A small drone carries its battery and electronics in a frame glued inside a foam fuselage. This part is the frame's side wall; one shape serves left and right. y runs aft from the wing's leading edge, z up from the sole of the ground stand, 80 mm under the belly.

- Bay: y −158 to 290, z 94 to 188, corner radii 5 mm. Its side walls are flat on upright foam ribs at y −128 to −119, −70 to −58, 16 to 22, 92 to 100, 184 to 190 and 270 to 278, and hollowed 7 mm deep between them.
- Battery tray: z 100 to 102, ending at y 40; tabs 16 mm long at y −115, −64 and 18.
- Electronics deck: z 148 to 150; same tabs at y 82, 168 and 255.
- Socket bridge: tab 16 mm long at y 53, z 161 to 163.
- Front former: y −135 to −133; tab 16 mm high, centred at z 141.
- Two modules stick to the inner face: 34 × 22 mm at y −48, z 166, and 22 × 16 mm at y −94, z 168.
- Battery and sled weigh 1.0 kg; landing is 10 g, shared by two sides.
- 800 a year, light and cheap.

The part is flat, and its work is to hold four other pieces in the right places. I cut it by laser from 2 mm birch plywood: it needs no tool, and the slots locate the frame while the glue sets.

It runs from z 100 to 182, so its edges stop short of the bay's corner radii and its face lies flat on the foam's ribs, which alone take the glue. Full depth is needed only beside the tray. Behind y 40 the lower edge climbs to z 139, 9 mm under the deck.

Slots are 16.2 mm long for the 16 mm tabs. The tray's three are notches in the lower edge, open below, so in a landing the glue holds the tray. At 10 g one side carries 49 N; on three faces of 16 × 2 mm that is 0.5 MPa, which is slight for wood glue.

Six windows with rounded corners take out weight. They leave at least 6 mm of wood around them, and solid faces where the two modules stick.

CAD program (FreeCAD, mm):

```python
"""Frame side. Flat; its x and y lie along the aircraft's y and z."""

import FreeCAD as App
import Part
from FreeCAD import Vector

GLUE = 0.1  # bond line
PLY = 2
FRAME_Y = (-141, 281)
FRAME_Z = (100, 182)
TAB = 16
FRAME_WINDOWS = [(-95, 133, 46, 46), (-22, 131, 68, 42), (42, 132, 32, 28), (6, 167, 60, 14), (142, 165.5, 76, 17), (230, 165.5, 72, 17)]  # y, z, length, height
FORMER_Y = -135
TRAY_Y, TRAY_TABS = (FORMER_Y + PLY, 40), (-115, -64, 18)
DECK_Z = 148
DECK_TABS = (82, 168, 255)
BRIDGE_Y, BRIDGE_Z = (44, 62), (151, 163)


def block(y, z, wide, tall):
    return Part.makeBox(wide, tall, PLY, Vector(y - wide / 2, z - tall / 2, 0))


(front, rear), (low, high), rail = FRAME_Y, FRAME_Z, DECK_Z - 9
points = [(front, low), (TRAY_Y[1], low), (TRAY_Y[1] + 50, rail), (rear, rail), (rear, high - 8), (rear - 8, high), (front, high), (front, low)]
outline = Part.Face(Part.makePolygon([Vector(y, z, 0) for y, z in points]))
side = outline.extrude(Vector(0, 0, PLY))

cuts = [block(y, low + PLY / 2, TAB + 2 * GLUE, PLY) for y in TRAY_TABS]
for y, z in [*((y, DECK_Z + PLY / 2) for y in DECK_TABS), (sum(BRIDGE_Y) / 2, BRIDGE_Z[1] - PLY / 2)]:
    cuts.append(block(y, z, TAB + 2 * GLUE, PLY + 2 * GLUE))
cuts.append(block(FORMER_Y + PLY / 2, (low + high) / 2, PLY + 2 * GLUE, TAB + 2 * GLUE))
for y, z, wide, tall in FRAME_WINDOWS:
    window = block(y, z, wide, tall)
    corners = [e for e in window.Edges if e.BoundBox.ZLength > PLY / 2]
    cuts.append(window.makeFillet(min(8, tall / 2 - 1), corners))

result = side.cut(cuts).removeSplitter()
Part.show(result)
```
